A robot's pedestal has a window through which its cabinet cables are connected. This part closes the window and carries the connections. Positions are X, Y from the window's centre, in mm.

- Window 120 × 212, in a flat face at least 165 wide. M5 threads at X ±70, Y −115, 0 and 115.
- Power socket at Y −33: body opening 82 × 35, M4 screws 103 × 32 apart, flange 113 × 43.4.
- Encoder socket at Y 22: opening 48 × 35, screws 70 × 32 apart, flange 80 × 43.4.
- Battery board behind, on four press-in standoffs for 4.2 holes, at X ±40.5, Y 53.5 and 98.5.
- M6 earth screw at X 51, Y 22, with good electrical contact.
- Cable clamp behind, on M5 screws at X −40.7, Y −96 and −80.
- It takes the push and pull of plugging by hand, in a dusty workshop.
- 100 a year.

Everything here is an opening or a hole in one flat face, so I laser-cut it from S235 sheet, then ream the four standoff holes from 4 to 4.2 and cut the threads in a jig.

The plate is 160 × 250, which overlaps the window by 20 at the sides and 19 at top and bottom, and leaves 10 from the outer screws' centres to the side edges. Corners are rounded to 8.

Thickness is 5 mm. An M4 thread of 0.7 pitch then has seven turns, so the sockets and the cable clamp screw straight into the plate without loose nuts behind it. The two socket openings leave a 20 mm web between them, which keeps the plate stiff where plugs are pushed in.

It is tumbled to take off sharp edges and then zinc-plated, not painted, so that the earth screw bears on conducting metal.

CAD program (build123d, mm):

```python
"""Connector plate."""

from typing import NamedTuple
from build123d import *

PITCH = {3: 0.5, 4: 0.7, 5: 0.8, 6: 1, 8: 1.25, 10: 1.5, 12: 1.75}
CORE = {3: 2.5, 4: 3.3, 5: 4.2, 6: 5, 8: 6.8, 10: 8.5, 12: 10.2}
CLEAR = {3: 3.4, 4: 4.5, 5: 5.5, 6: 6.6, 8: 9, 10: 11, 12: 13.5}
SINK = {4: 8, 5: 10, 6: 11, 8: 15, 10: 18, 12: 20}
PANEL_W = 160
PANEL_H = 250
PANEL_T = 5
POWER_SOCKET, SIGNAL_SOCKET = (-33, 113, 103, 82), (22, 80, 70, 48)
SOCKET_HOLES = 32
SOCKET_CUT = 35
BOARD_Y = 76
BOARD_W = 90
BOARD_H = 54
BOARD_INSET = 4.5
STRAP_Y = -88
BUNDLE_D = 31  # the bundle of leads in the cable clamp
CONDUIT_D = 25
CLIP_T = 1.2
CLIP_RISE, BUNDLE_RISE = (d / 2 + CLIP_T for d in (CONDUIT_D, BUNDLE_D))


class Holes(NamedTuple):
    """Like holes at spots of a plane. Their mouths lie at a level over it, and look up (way 1) or down (-1)."""
    spots: list
    level: float
    way: int
    d: float
    depth: float
    kind: str = "drill"  # drill, spot face, ream, tap, blind ream or blind tap
    sink: tuple = (0, 0)  # counterbore: diameter, depth
    plane: Plane = Plane.XY
    pitch: float = 0

    def mouths(self, deep=0):
        """A location in each hole, with z looking out of it."""
        return [self.plane.location * Pos(x, y, self.level - self.way * deep) * Rot(90 - 90 * self.way, 0, 0) for x, y in self.spots]

    def turned_over(self):
        """The same through holes, from their other end."""
        return self._replace(level=self.level - self.way * self.depth, way=-self.way)


def clear(spots, level, way, m, depth, sunk=0, plane=Plane.XY):
    return Holes(spots, level, way, CLEAR[m], depth, "drill", (SINK[m], sunk) if sunk else (0, 0), plane)


def tapped(spots, level, way, m, depth, blind=True, plane=Plane.XY):
    return Holes(spots, level, way, m, depth, "blind tap" if blind else "tap", (0, 0), plane, PITCH[m])


def reamed(spots, level, way, d, depth, blind=True, plane=Plane.XY):
    return Holes(spots, level, way, d, depth, "blind ream" if blind else "ream", (0, 0), plane)


def core_drill(holes):
    """The stock drill that goes before the tap."""
    return CORE[holes.d] if holes.pitch == PITCH.get(holes.d) else holes.d - holes.pitch


def drill(*sets):
    """Cuts sets of holes into the piece being built. A blind thread's drill goes three pitches deeper."""
    for holes in sets:
        with Locations(*holes.mouths()):
            Hole(holes.d / 2, holes.depth)
            if holes.sink[0]:
                Hole(holes.sink[0] / 2, holes.sink[1])
            if holes.kind == "blind tap":
                Hole(core_drill(holes) / 2, holes.depth + 3 * holes.pitch)
            if holes.kind == "blind ream":
                Hole(holes.d / 2 - 0.1, holes.depth + 0.6)


def corners(w, h, at=(0, 0)):
    return [(at[0] + x * w / 2, at[1] + y * h / 2) for x, y in ((1, 1), (-1, 1), (-1, -1), (1, -1))]


def outline(points, radius=0):
    """A polygon; a point's third number, or else the radius, rounds its corner."""
    with BuildSketch() as sketch:
        Polygon(*(p[:2] for p in points), align=None)
        for p in points:
            if r := p[2] if len(p) > 2 else radius:
                fillet(sketch.vertices().sort_by_distance((*p[:2], 0))[0], r)
    return sketch.sketch


PANEL_SPOTS = [(x, y) for x in (-70, 70) for y in (-115, 0, 115)]
BOARD_SPOTS = corners(BOARD_W - 2 * BOARD_INSET, BOARD_H - 2 * BOARD_INSET)
EARTH_AT, STRAP_SPOTS = (51, 22), [(-8, 24), (8, 24)]
PANEL_HOLES = [clear(PANEL_SPOTS, PANEL_T, 1, 5, PANEL_T),
               tapped([spot for y, _, apart, _ in (POWER_SOCKET, SIGNAL_SOCKET) for spot in corners(apart, SOCKET_HOLES, (0, y))], PANEL_T, 1, 4, PANEL_T, blind=False),
               reamed([(x, y + BOARD_Y) for x, y in BOARD_SPOTS], PANEL_T, 1, 4.2, PANEL_T, blind=False),
               tapped([EARTH_AT], PANEL_T, 1, 6, PANEL_T, blind=False),
               tapped([(-BUNDLE_RISE - y, STRAP_Y + x) for x, y in STRAP_SPOTS], PANEL_T, 1, 5, PANEL_T, blind=False)]

with BuildPart() as panel:
    extrude(outline(corners(PANEL_W, PANEL_H), 8), PANEL_T, dir=(0, 0, 1))
    for y, *_, cut in (POWER_SOCKET, SIGNAL_SOCKET):
        extrude(outline(corners(cut, SOCKET_CUT, (0, y)), 2), PANEL_T, dir=(0, 0, 1), mode=Mode.SUBTRACT)
    drill(*PANEL_HOLES)

result = panel.part
```
